Design the frame that sits inside a drone's canopy, under its battery hatch. It joins the canopy's left and right halves, carries a foam gasket, takes the hatch's two screws, and sends rain from the hatch's seams outside.

Datum: the sill on which the hatch's opening rests, z = 0; x toward the tail.
- Canopy: 1.2 mm shell. At the sill its outer half width is 65 at x = -120, 54 from x = -75 to 86, then narrowing aft. The opening's sill runs from x = -134 to 124.
- Battery: 200 x 90, centred at x = -16, lifted straight out. Its plug, 27 wide, stands behind it at (93.5, 23).
- Hatch: a foot 3 mm wide comes down to z = 2 round the battery's way. Its inner edge lies 47.5 from the centreline as far back as x = 88, then runs in to 35 at the rear end; the ends lie at x = -119 and 117.5.
- Screws: captive M4 on the centreline at x = -128 and 126, heads seated at z = 13 and 19.5. Their thread runs from 9 to 14 below the seat; the hatch's underside lies 3.5 below it.

200 a year, used in rain.

Four jobs meet here, and the edge has to follow a curved shell, so I print it in PA12 and bond it with a 0.1 mm glue line.

- A 1.2 mm floor lies level with the sill, so water that comes through the seams runs out over it. Upright walls close both ends.
- The opening is 94 mm wide, 2 mm clear on each side of the battery, and narrows behind it, where only the plug passes. A rib 5 mm deep runs round it and stiffens the floor by the gasket.
- Each screw has a 10 mm post with a threaded insert, whose top lies 9 mm below the screw's seat. All 5 mm of thread engage there.
- The insert sits at the bottom of a 6 mm well. A 2 mm cross hole drains each well into the gutter.
- A 2 mm web ties each post to the nearest end wall.

CAD program (CadQuery, mm):

```python
"""Hatch rim. It splices the canopy's halves, carries the gasket and the posts for the hatch's screws, and leads rain from the hatch's seams out over the sill. Here z counts from the ground under the drone, so the sill lies at z = 380."""

import math
import cadquery as cq

WAIST_FROM, WAIST_TO = -75, 86
CANOPY = [
    (307, -247, 24, -198, 62, -112, 119, 68, 20, 162),
    (325, -241, 23, -194, 59, -114, 110, 65, 20, 165),
    (339, -233, 22, -189, 56, -116, 102, 62, 20, 172),
    (351, -222, 21, -182, 52, -118, 94, 60, 20, 185),
    (365, -202, 20, -168, 49, -120, 82, 58, 20, 198),
    (380, -176, 19, -150, 44, -120, 67, 54, 19, 199),
    (390, -153, 17, -133, 37, -111, 56, 49, 17, 190),
    (398, -131, 15, -116, 30, -98, 47, 42, 15, 158),
    (404, -112, 13, -101, 24, -88, 38, 34, 13, 129),
]
CANOPY_CORNERS = (16, 70, 16, 9, 12, 12)
CANOPY_WALL = 1.2
SILL = 380
RIM, RIM_T, RIM_RIB = (-151, 143), 1.2, 5  # the gutter under the hatch
MOUTH = [(-118.5, 47, 4), (88, 47, 6), (117, 35, 4), (117, -35, 4), (88, -47, 6), (-118.5, -47, 4)]  # the battery passes here
HATCH_SCREWS = [(-128, 393), (126, 399.5)]  # x and the seat of each thumb screw, outside the gasket
HATCH_SEAT = 3.5
HATCH_POST = 10
THUMB_NECK = 9  # from a screw's seat down to its thread and the insert's top
BOND = 0.1
DRAIN = 2


def outline(corners, level):
    """A closed wire at this level through corners (x, y), or (x, y, radius) where they are rounded."""
    points, ends = [cq.Vector(*c[:2]) for c in corners], []
    for k, corner in enumerate(corners):
        at, radius = points[k], corner[2] if len(corner) > 2 else 0
        back, on = (points[k - 1] - at).normalized(), (points[(k + 1) % len(points)] - at).normalized()
        half = back.getAngle(on) / 2
        if radius:
            reach = radius / math.tan(half)
            middle = at + (back + on).normalized() * (radius * (1 / math.sin(half) - 1))
            ends.append((at + back * reach, middle, at + on * reach))
        else:
            ends.append((at,))
    last = ends[-1][-1]
    wire = cq.Workplane("XY", origin=(0, 0, level)).moveTo(last.x, last.y)
    for corner in ends:
        if (corner[0] - last).Length > 1e-6:
            wire = wire.lineTo(corner[0].x, corner[0].y)
        if len(corner) > 1:
            wire = wire.threePointArc(corner[1], corner[2])
        last = corner[-1]
    return wire.close()


def rod(d, x, low, high):
    """An upright cylinder on the centre line, between two levels."""
    return cq.Workplane("XY", origin=(x, 0, low)).circle(d / 2).extrude(high - low)


def block(x, y, z):
    """A box between two values on each axis."""
    middle = (sum(x) / 2, sum(y) / 2, sum(z) / 2)
    return cq.Workplane("XY", origin=middle).box(abs(x[1] - x[0]), abs(y[1] - y[0]), abs(z[1] - z[0]))


def inset(corners, by):
    """The corners of a clockwise outline whose sides are moved in, each by its own amount."""
    points, moved = [cq.Vector(*c[:2]) for c in corners], []
    by = by if isinstance(by, list) else [by] * len(corners)
    along = [(b - a).normalized() for a, b in zip(points, points[1:] + points[:1])]
    inward = [cq.Vector(way.y, -way.x) for way in along]
    for k, corner in enumerate(corners):
        p, q, a, b = inward[k - 1], inward[k], by[k - 1], by[k]
        mean, spread = (p + q) * 0.5, (q - p) * 0.5
        at = points[k] + mean * ((a + b) / 2 / mean.Length**2) + spread * ((b - a) / 2 / (spread.Length**2 + 0.05))
        moved.append((at.x, at.y, *[max(r + math.copysign((a + b) / 2, p.cross(q).z), 0.5) for r in corner[2:]]))
    return moved


def even(rows, count):
    """Rows at even steps, on curves that pass through the given ones and never overshoot them."""
    steps = [math.hypot(b[0] - a[0], max(abs(v - u) for u, v in zip(a[1:], b[1:]))) for a, b in zip(rows, rows[1:])]
    rates = [[(v - u) / h for u, v in zip(a, b)] for a, b, h in zip(rows, rows[1:], steps)]
    slopes = [rates[0], *([2 * p * q / (p + q) if p * q > 0 else 0 for p, q in zip(a, b)] for a, b in zip(rates, rates[1:])), rates[-1]]
    out = []
    for i in range(count):
        s, k = i * sum(steps) / (count - 1), 0
        while k < len(steps) - 1 and s > steps[k]:
            s, k = s - steps[k], k + 1
        t, h = s / steps[k], steps[k]
        out.append([(1 + 2 * t) * (1 - t) ** 2 * a + t * (1 - t) ** 2 * h * p + t * t * (3 - 2 * t) * b + t * t * (t - 1) * h * q for a, b, p, q in zip(rows[k], rows[k + 1], slopes[k], slopes[k + 1])])
    return out


def skin(levels, wall):
    """The room inside a wall whose outside is a loft through (level, clockwise corners)."""

    def middle(c, i):
        return (cq.Vector(*c[i][:2]) + cq.Vector(*c[(i + 1) % len(c)][:2])) * 0.5

    sections = []
    for k, (level, corners) in enumerate(levels):
        (low, under), (high, over) = levels[max(k - 1, 0)], levels[min(k + 1, len(levels) - 1)]
        along = [(cq.Vector(*b[:2]) - cq.Vector(*a[:2])).normalized() for a, b in zip(corners, corners[1:] + corners[:1])]
        leans = [(middle(over, i) - middle(under, i)).cross(way).Length / (high - low) for i, way in enumerate(along)]
        sections.append(outline(inset(corners, [wall * math.hypot(1, lean) for lean in leans]), level).val())
    return cq.Workplane(obj=cq.Solid.makeLoft(sections))


def plan(row):
    """One level of the canopy, clockwise from the nose. Nose and tail come to a slight ridge, the draft of the halves."""
    _, nose, nose_y, cheek_x, cheek_y, shoulder_x, shoulder_y, waist, tail_y, tail = row
    half = [(nose + 3, nose_y), (cheek_x, cheek_y), (shoulder_x, shoulder_y), (WAIST_FROM, waist), (WAIST_TO, waist), (tail - 2, tail_y)]
    half = [(x, y, min(r, nose_y * r / 22)) for (x, y), r in zip(half, CANOPY_CORNERS)]
    return [(nose, 0), *half, (tail, 0), *[(x, -y, r) for x, y, r in half[::-1]]]


gutter = block(RIM, (-90, 90), (SILL - RIM_T, SILL))
for x in (RIM[0], RIM[1] - RIM_T):
    gutter = gutter.union(block((x, x + RIM_T), (-90, 90), (SILL, SILL + 30)))

# Cut to lie a glue line inside the canopy.
hood = skin([(row[0], plan(row)) for row in even(CANOPY, 26)], CANOPY_WALL + BOND)
rim = (
    gutter.intersect(hood)
    .union(outline(inset(MOUTH, -RIM_T), SILL).extrude(-RIM_RIB))  # a rib under the gasket
    .cut(outline(MOUTH, SILL).extrude(-RIM_RIB))
)
for (x, z), end in zip(HATCH_SCREWS, (RIM[0] + RIM_T / 2, RIM[1] - RIM_T / 2)):
    sunk = z - THUMB_NECK  # the insert lies at the floor of a well, which drains into the gutter
    drain = cq.Workplane("XZ", origin=(x, 0, sunk + 0.6)).circle(DRAIN / 2).extrude(HATCH_POST, both=True)
    rim = (
        rim.union(rod(HATCH_POST, x, min(SILL, sunk - 10), z - HATCH_SEAT))
        .union(block((x, end), (-1, 1), (SILL, SILL + 7)))
        .cut(rod(6, x, sunk, z - HATCH_SEAT))
        .cut(rod(5, x, sunk - 8.5, sunk))
        .cut(drain)
    )

result = rim
```
